Two halves of a ball socket are screwed together with a gap of 0.5 mm when new. Your part fills that gap and so sets the ball's play; closing the gap by 0.1 mm takes out 0.05 mm. It is swapped on wear. Saline may drip.

In the plane of the gap, from the ball's centre (across, up): M5 screws pass at (37, 4), (−36, −14) and (−30, 4), and 4 mm dowels at (−36, 18) and (29, 18). Keep out of the ball's seat, 45 mm round with a nose of 6 mm radius centred 22 mm out, 16° left of straight up. Opposite the nose, the ball's neck needs a V-shaped opening, 38° to each side, with its apex 12 mm from the centre toward the nose. The halves' faces end 34.7 mm up. Three sockets are mirror images of the other three. Six a year, plus thinner spares.

Thickness is the only precise size here, and rolled sheet brings it ready-made. I laser-cut 0.5 mm stainless 304 and stone the burr off both faces, as it would hold the halves apart; a thinner spare is the same cut in another sheet. It doesn't rust in damp air, but saline trapped in the joint can pit it. Its faces are therefore wiped with grease, and a joint that got wet is opened, rinsed and dried.

The outline follows the socket's faces, so clamping force is spread round all three screws. The seat and the neck's opening turn it into a horseshoe. Its top edge, at 34 mm, stays inside the halves and leaves a bridge of about 6.6 mm over the seat's nose, which keeps it in one piece for handling.

It must not locate anything: the dowels do that for the two halves. Its holes are loose, 4.4 mm round the dowels and 5.5 mm round the screws, and it stands 0.2 mm back from the seat. Being flat, it is turned over for the mirrored sockets.

CAD program (build123d, mm):

```python
"""Cap shim. Sets the ball's play, and is changed for a thinner one as the seat wears; turned over, it suits the other hand."""

import math
from build123d import *

M3 = (3, 0.5)
M4 = (4, 0.7)
M5 = (5, 0.8)
M6 = (6, 1)
M8 = (8, 1.25)
M10 = (10, 1.5)
CLEAR = {M3: 3.4, M4: 4.5, M5: 5.5, M6: 6.6, M8: 9, M10: 11}
DOWEL_D = 4
BALL_D = 40
WALL_TILT = 25
OUTER_LOBE, INNER_LOBE, LOBE_R = (37, 4), (-36, -14), 11  # across and up the plane where the socket's halves, jaw and cap, meet
THROAT_ANGLE, THROAT_APEX, THROAT_SKEW = 38, 12, 16  # the neck's opening, for any mix of strokes: tilt each way, apex, lean in the plane
LINER_D = 45
LINER_TIP = (22, 6)
SHIM_T, SHIM_TOP, SHIM_CLEAR = 0.5, 34, 0.4  # between jaw and cap; one that is 0.1 thinner takes 0.05 of lash out of the ball
CAP_DOWELS = ((-36, 18), (29, 18))
SOCKET_SHELF = 32
SOCKET_FILLET = 5.5  # inside corners
SHORT_SCREW = (-30, 4)


def polar(radius, angle, z=0.0):
    return Vector(radius * math.cos(math.radians(angle)), radius * math.sin(math.radians(angle)), z)


WALL = Plane((0, 0, 0), x_dir=(0, 1, 0), z_dir=(math.cos(math.radians(WALL_TILT)), 0, math.sin(math.radians(WALL_TILT))))  # where jaw and cap meet
CLAMP_SCREWS = [OUTER_LOBE, INNER_LOBE, SHORT_SCREW]
WALL_ENDS = (INNER_LOBE[0] - LOBE_R, OUTER_LOBE[0] + LOBE_R)
THROAT_FLARE = BALL_D * math.tan(math.radians(THROAT_ANGLE))
THROAT = ((0, THROAT_APEX), (-THROAT_FLARE, THROAT_APEX - BALL_D), (THROAT_FLARE, THROAT_APEX - BALL_D))


def wall_outline(plane=WALL, top=2 * SOCKET_SHELF):
    """A socket's wall seen square: two lobes, and the throat for the ball's neck between them."""
    outer, inner = Vector(OUTER_LOBE), Vector(INNER_LOBE)
    with BuildSketch(plane) as outline:
        Polygon((WALL_ENDS[0], inner.Y), inner, outer, (outer.X, top), (WALL_ENDS[0], top), align=None)
        SlotCenterPoint((outer + inner) / 2, outer, 2 * LOBE_R)
        fillet(outline.vertices().sort_by_distance(outer + Vector(0, LOBE_R))[0], SOCKET_FILLET)
        Polygon(*THROAT, align=None, rotation=THROAT_SKEW, mode=Mode.SUBTRACT)
    return outline.sketch


def liner_outline(plane, grown=0.0):
    """A liner and its pocket: a round, drawn out to a point opposite the throat so that it can't turn."""
    tip, tip_r, radius = Vector(0, LINER_TIP[0]), LINER_TIP[1] + grown / 2, (LINER_D + grown) / 2
    slope = math.degrees(math.acos((radius - tip_r) / tip.Y))
    with BuildSketch(plane) as outline:
        Circle(radius)
        with Locations(tip):
            Circle(tip_r)
        Polygon(polar(radius, 90 - slope), tip + polar(tip_r, 90 - slope), tip + polar(tip_r, 90 + slope), polar(radius, 90 + slope), align=None)
    return outline.sketch


SHIM_HOLES = ((CLAMP_SCREWS, CLEAR[M5]), (CAP_DOWELS, DOWEL_D + SHIM_CLEAR))

with BuildPart() as shim:
    extrude(wall_outline(Plane.XY, SHIM_TOP), amount=SHIM_T, dir=(0, 0, 1))
    extrude(liner_outline(Plane.XY.rotated((0, 0, THROAT_SKEW)), SHIM_CLEAR), amount=SHIM_T, both=True, mode=Mode.SUBTRACT)
    for places, d in SHIM_HOLES:
        with Locations(*places):
            Hole(d / 2)

result = shim.part
```
